In a robot finger, one side of a link swings on a fixed hollow trunnion. It needs a bearing there.

1. The trunnion is stainless steel, 5.97 mm in diameter. Its end is level with the tongue's outer face, and tapered over the last 0.3 mm.
2. The link is aluminium. It has a tongue 1.4 mm thick and 10 mm across round the trunnion, with a 7.5 mm hole chamfered on one side.
3. A fixed face lies 0.1 mm from the tongue on one side, and a spinning pulley 0.2 mm from it on the other.
4. The joint swings through 90° at up to 171°/s, with about 120 N of radial load at the peak.
5. It is greased once, at assembly, in a dry room.
6. We need 100 a year.

With 0.1 and 0.2 mm beside the tongue there is no room for a flange, nor for a ball bearing in a wall of 0.75 mm. That leaves a plain sleeve, flush with the tongue at 1.4 mm long.

Without a flange only the press fit keeps it from creeping out toward the pulley. I make the outside 7.54 mm, a full 0.04 mm over the hole, and taper the leading 0.3 mm so that it starts straight. The bore is reamed to 6.00, which gives 0.03 mm of running clearance on the trunnion. The press takes over half of that: squeezed at about 57 MPa by the tongue's 1.25 mm rim, the bore closes by some 0.017 mm. So the 6.00 reamer goes through once more after fitting, and the bush is then checked on the trunnion.

The trunnion's taper leaves 1.1 mm of contact, so the pressure at the peak is 120 N / (6 × 1.1 mm) = 18 MPa. Phosphor bronze takes that easily at such slow swings, and runs well on stainless steel where bare aluminium would gall. Turning, reaming and parting off are done in one chucking, so bore and outside are concentric.

The part in OpenSCAD (millimetres):

```openscad
// Tongue bush.

$fn = 96;

PRESS = 0.02;
LEAD_IN = 0.3;
TRUNNION_D = 6;
TONGUE_BUSH_D = 7.5;
TONGUE = [4.2, 5.6];

function pressed_end(d, tip, s) = [
    [(d + PRESS) / 2 - 0.15, tip],
    [(d + PRESS) / 2, tip + s * LEAD_IN]
];

TONGUE_BUSH = [
    each pressed_end(TONGUE_BUSH_D + PRESS, TONGUE[0], 1),
    [TONGUE_BUSH_D / 2 + PRESS, TONGUE[1]]
];  // PRESS counts twice, since no flange holds it

// Revolves a section of (radius, z).
module turned(corners) {
    rotate_extrude() polygon(corners);
}

module bush(section, bore) {
    turned([
        each section,
        [bore / 2, section[len(section) - 1][1]],
        [bore / 2, section[0][1]]
    ]);
}

bush(TONGUE_BUSH, TRUNNION_D);
```
